Two planetary stages in a tiny actuator share one fixed, internally toothed ring, which also joins the motor's mount to the bearing housing. Datum: the ring's front end.

- Front: the bearing housing's spigot, 7.43 mm js7, enters 1.4 mm; its flange lies at 0.
- Rear: the motor's mount is a disc, 7.43 mm js7 and 1 mm thick, with its rear face flush at 8.1 mm.
- Planets: 15 teeth, module 0.15, 20° pressure angle, tip 2.55 mm, root 1.875 mm, on a radius of 2.25 mm. One set runs from 2.6 to 4.1 mm, the other from 5.4 to 6.9 mm.
- The suns have 15 teeth too. The carriers, 6.2 mm across, turn inside the ring.
- The housing's bore round the ring is 8.8 mm. They must not touch.
- Torque on the ring: up to 46 mN m.
- Greased, indoors; 1,500 a year.

A 15-tooth sun with 15-tooth planets calls for 15 + 2 x 15 = 45 teeth. Both stages have the same planets, so one row of teeth, 5.6 mm long, serves both.

I turn a sleeve from 42CrMo4 and broach the teeth straight through. The tooth gaps reach 7.125 mm. The seats at the ends are larger, 7.4 mm, so the broach runs out freely and each seat keeps a shoulder. Nominally 0.03 mm of interference holds both neighbours: 46 mN m are only 12 N at the seat.

The tooth tips end at 6.55 mm. That leaves 0.09 mm to the planets' roots and 0.17 mm round the carriers. Outside, 8.5 mm leaves 0.15 mm to the housing, with 0.55 mm of wall over the seats. Chamfers of 0.15 mm lead both neighbours in.

CAD program (CadQuery, mm):

```python
"""Ring gear."""

import math
import cadquery as cq

FINE_LEAD = 0.15
CAP_L = 4.5
FRONT_L = 19.5
X_FRONT = CAP_L
X_GEAR = X_FRONT + FRONT_L
STROKE = 10
ROD_IN = 0.5  # what the rod stands out when fully in
OVERRUN = 0.25  # from the controller's limits to the hard stops
REBATE_DEEP = 0.7
X_MOUNT = X_GEAR - REBATE_DEEP
MOTOR_D = 8.5
X_STOP = CAP_L + 0.1  # the bush's rear face is the nut's outer stop
ROD_L = ROD_IN + STROKE + X_STOP + OVERRUN
HEAD_L = 2.8
RETAINER_L = 1.3
X_RETAINER = ROD_L - ROD_IN + HEAD_L + OVERRUN  # the drive nut's inner stop
BEARING_H = 2.8
WEB_T = 1
X_BEARING = X_RETAINER + RETAINER_L
X_WEB = X_BEARING + BEARING_H
X_TEETH = X_WEB + WEB_T + BEARING_H
FLANGE_L = 1
MODULE, PRESSURE_ANGLE, BACKLASH = 0.15, 20, 0.015
WHEEL_TEETH = 15
RING_TEETH = 3 * WHEEL_TEETH
RING_D, RING_SEAT = MOTOR_D, 7.4
RING_BORE = 6.55  # tips cut back to clear the planets' roots
END_PLAY = 0.1  # at each side of a planet: 0.4 in all, as the first carrier floats
CARRIER_T = 1
PLANET_W = 1.5
WASHER_T = 0.1
STAGE_L = CARRIER_T + PLANET_W + WASHER_T + 2 * END_PLAY
ADAPTER_T = 1
X_RING = X_MOUNT + FLANGE_L
X_ADAPTER = X_TEETH + 2 * STAGE_L
X_MOTOR = X_ADAPTER + ADAPTER_T


def flank(teeth, thickness, low, high):
    """Three (radius, half angle) points up an involute flank, for a tooth that is so thick on its pitch circle."""
    pitch = MODULE * teeth / 2
    base = pitch * math.cos(math.radians(PRESSURE_ANGLE))
    involute = lambda r: math.sqrt(max(r * r / base ** 2 - 1, 0)) - math.acos(min(base / r, 1))
    low = max(low, base)
    return [(r, thickness / (2 * pitch) + involute(pitch) - involute(r)) for r in (low, (low + high) / 2, high)]


def polar(r, a):
    return (r * math.cos(a), r * math.sin(a))


def gear_section(teeth, root_d, tip_d, thickness):
    """An involute wheel with a tooth on +x."""
    points = flank(teeth, thickness, root_d / 2, tip_d / 2)
    step = 2 * math.pi / teeth
    wheel = cq.Workplane("XY").moveTo(*polar(points[0][0], -points[0][1]))
    for i in range(teeth):
        mid = i * step
        right = [polar(r, mid - a) for r, a in points]
        left = [polar(r, mid + a) for r, a in points]
        following = polar(points[0][0], mid + step - points[0][1])
        wheel = (
            wheel.threePointArc(right[1], right[2])
            .threePointArc(polar(tip_d / 2, mid), left[2])
            .threePointArc(left[1], left[0])
            .threePointArc(polar(root_d / 2, mid + step / 2), following)
        )
    return wheel.close()


RING_GAPS = (RING_TEETH, RING_BORE, MODULE * (RING_TEETH + 2.5), math.pi * MODULE / 2 + BACKLASH)

length = X_MOTOR - X_RING
ring = cq.Workplane("XY").circle(RING_D / 2).extrude(length)
ring = ring.cut(gear_section(*RING_GAPS).extrude(length))
for start, depth in ((0, X_TEETH - X_RING), (length - ADAPTER_T, ADAPTER_T)):
    ring = ring.cut(cq.Workplane("XY", origin=(0, 0, start)).circle(RING_SEAT / 2).extrude(depth))
ring = ring.faces("<Z or >Z").edges().chamfer(FINE_LEAD)

result = ring
```
